- Front and left side of the hood over a wafer-cleaning chamber: 532 wide, 650 deep, 768 high. Datum: front left bottom corner.
- A second sheet closes right and rear. Roof plate, bottom ledge, door jamb and a cable cover join inside.
- Loading door: full width, 18 deep, from 33 to 164 up. It hinges downward about a line 30 up, at the front face, on a 5 mm knuckle. The hinge's fixed leaf lies inside, from 14 up.
- Window: clear view 381 x 340, centred 266 across, 400 up. Its inner frame takes twenty M4 screws, 16 outside the view: five centred along each edge, 93 apart above and below, 82 apart at the sides.
- Signal lamp on the front: M4 screws 39 across, 603 and 741.5 up; 8 mm connector 21 across, 591 up.
- On the left side: flame detector, M4 screws 400 deep, 586 and 664 up; M16 extinguisher fitting 485 deep, 550 up.
- Cleanroom, wiped with isopropanol. 25 a year.

Both faces are seen and wiped, so one sheet covers them, with a bend at the corner instead of a weld. It is 1.5 mm 316L, cut by laser with all its openings, folded, and polished after welding.

The loading door is as wide as the hood and 18 mm deep, so its opening runs right across the front and 19 mm into the left side. It spans 27 to 166 up. That leaves 2 mm above the door, and room below it for the hinge's knuckle. The 27 mm strip under the opening carries the hinge's fixed leaf.

The window's opening is 381 x 340 and leaves 75.5 mm of sheet on each side. Twenty 4.5 mm holes round it let the screws pull the inner frame against the sheet from outside. Lamp and detector also have 4.5 mm holes, with a 9 mm one for the lamp's connector. The extinguisher's fitting has 16.5 mm.

The part in build123d (millimetres):

```python
"""Hood front."""

from build123d import *

UP = (0, 0, 1)
DOWN = (0, 0, -1)
BACK = (0, 1, 0)
RIGHT = (1, 0, 0)
CLEAR = {3: 3.4, 4: 4.5, 5: 5.5, 6: 6.6, 8: 9, 10: 11, 12: 12.5, 16: 16.5, 22: 22.3}  # holes for screws and panel threads
SHEET = 1.5
HOOD_Z = 1060
ROOF_Z = 1828
HOOD_W, HOOD_D = 532, 650
HIGH_FIRE_PORT = (485, 1610)
WINDOW_W, WINDOW_H, WINDOW_Z = 381, 340, 1460
WINDOW_PITCH, WINDOW_MARGIN = (93, 82), 16
WINDOW_SCREWS = [(k * WINDOW_PITCH[0], s * (WINDOW_H / 2 + WINDOW_MARGIN)) for s in (-1, 1) for k in range(-2, 3)]
WINDOW_SCREWS += [(s * (WINDOW_W / 2 + WINDOW_MARGIN), k * WINDOW_PITCH[1]) for s in (-1, 1) for k in range(-2, 3)]
LAMP_AT = (39, 0, 1639)
LAMP_END = 31
LAMP_TIER = 41.5
LAMP_H = 2 * LAMP_END + 3 * LAMP_TIER
LAMP_SCREW_Z, LAMP_LEAD = (LAMP_END - 7, LAMP_H - LAMP_END + 7), (-18, 12)
DETECTOR_AT, DETECTOR_PITCH = (400, 1685), 78
LOAD_HINGE_Z = 1090
LOAD_DOOR_Z = (1093, 1224)
LOAD_DOOR_T = 18
AXIS_X = HOOD_W / 2


def at(point, way=UP):
    """A place whose z points along way; on a wall its y points up."""
    return Location(Plane(point, x_dir=RIGHT if way in (UP, DOWN) else Vector(UP).cross(Vector(way)), z_dir=way))


def both(size):
    return -size / 2, size / 2


def block(xs, ys, zs, mode=Mode.ADD):
    with Locations((min(xs), min(ys), min(zs))):
        Box(abs(xs[1] - xs[0]), abs(ys[1] - ys[0]), abs(zs[1] - zs[0]), align=Align.MIN, mode=mode)


def boss(diameter, spots, way, length, mode=Mode.ADD):
    with Locations(*[at(spot, way) for spot in spots]):
        Cylinder(diameter / 2, length, align=(Align.CENTER, Align.CENTER, Align.MIN), mode=mode)


def drill(diameter, spots, way, depth):
    boss(diameter, spots, way, depth, Mode.SUBTRACT)


def slab(size, radius, zs, about=(0, 0), plane=Plane.XY, mode=Mode.ADD):
    """A rectangle with round corners, between two heights over the plane."""
    with BuildSketch(plane.offset(min(zs)), mode=Mode.PRIVATE) as outline:
        with Locations(about):
            RectangleRounded(size[0], size[1], radius) if radius else Rectangle(size[0], size[1])
    extrude(outline.sketch, abs(zs[1] - zs[0]), dir=plane.z_dir, mode=mode)


def window(size, radius, zs, about=(0, 0), plane=Plane.XY):
    slab(size, radius, zs, about, plane, Mode.SUBTRACT)


def outline_of(points, plane=Plane.XY):
    """A polygon; a third number rounds that corner."""
    with BuildSketch(plane, mode=Mode.PRIVATE) as outline:
        Polygon(*[p[:2] for p in points], align=None)
        for x, y, radius in (p for p in points if len(p) == 3):
            fillet(outline.vertices().sort_by_distance((x, y, 0))[0], radius)
    return outline.sketch


def folded(plane, path, thickness, span):
    """Bent sheet between two heights over the plane. The metal lies left of the path; inside radius one thickness."""
    path = [Vector(*p) for p in path]
    lefts = [Vector(UP).cross(b - a).normalized() for a, b in zip(path, path[1:])]
    near, far = [], []
    for point, before, after in zip(path, [lefts[0], *lefts], [*lefts, lefts[-1]]):
        other, turn = point + (before + after) * (thickness / (1 + before.dot(after))), before.cross(after).Z
        radii = [(), ()] if abs(turn) < 1e-6 else [(2 * thickness,), (thickness,)][:: 1 if turn > 0 else -1]
        near.append((point.X, point.Y, *radii[0]))
        far.append((other.X, other.Y, *radii[1]))
    extrude(outline_of(near + far[::-1], plane.offset(min(span))), abs(span[1] - span[0]), dir=plane.z_dir)


def load_door_notch():
    block((0, HOOD_W), (0, LOAD_DOOR_T + 1), (2 * LOAD_HINGE_Z - LOAD_DOOR_Z[0] - HOOD_Z, LOAD_DOOR_Z[1] + 2 - HOOD_Z), Mode.SUBTRACT)


lamp_z = LAMP_AT[2] - HOOD_Z
with BuildPart() as shell:
    folded(Plane.XY, [(0, HOOD_D), (0, 0), (HOOD_W, 0)], SHEET, (0, ROOF_Z - HOOD_Z))
    load_door_notch()
    window((WINDOW_W, WINDOW_H), 2, (-SHEET, 0), (AXIS_X, WINDOW_Z - HOOD_Z), Plane.XZ)
    drill(CLEAR[4], [(AXIS_X + x, 0, WINDOW_Z - HOOD_Z + z) for x, z in WINDOW_SCREWS], BACK, SHEET)
    drill(CLEAR[4], [(LAMP_AT[0], 0, lamp_z + z) for z in LAMP_SCREW_Z], BACK, SHEET)
    drill(CLEAR[8], [(LAMP_AT[0] + LAMP_LEAD[0], 0, lamp_z + LAMP_LEAD[1])], BACK, SHEET)
    drill(CLEAR[4], [(0, DETECTOR_AT[0], DETECTOR_AT[1] - HOOD_Z + z) for z in both(DETECTOR_PITCH)], RIGHT, SHEET)
    drill(CLEAR[16], [(0, HIGH_FIRE_PORT[0], HIGH_FIRE_PORT[1] - HOOD_Z)], RIGHT, SHEET)

result = shell.part
```
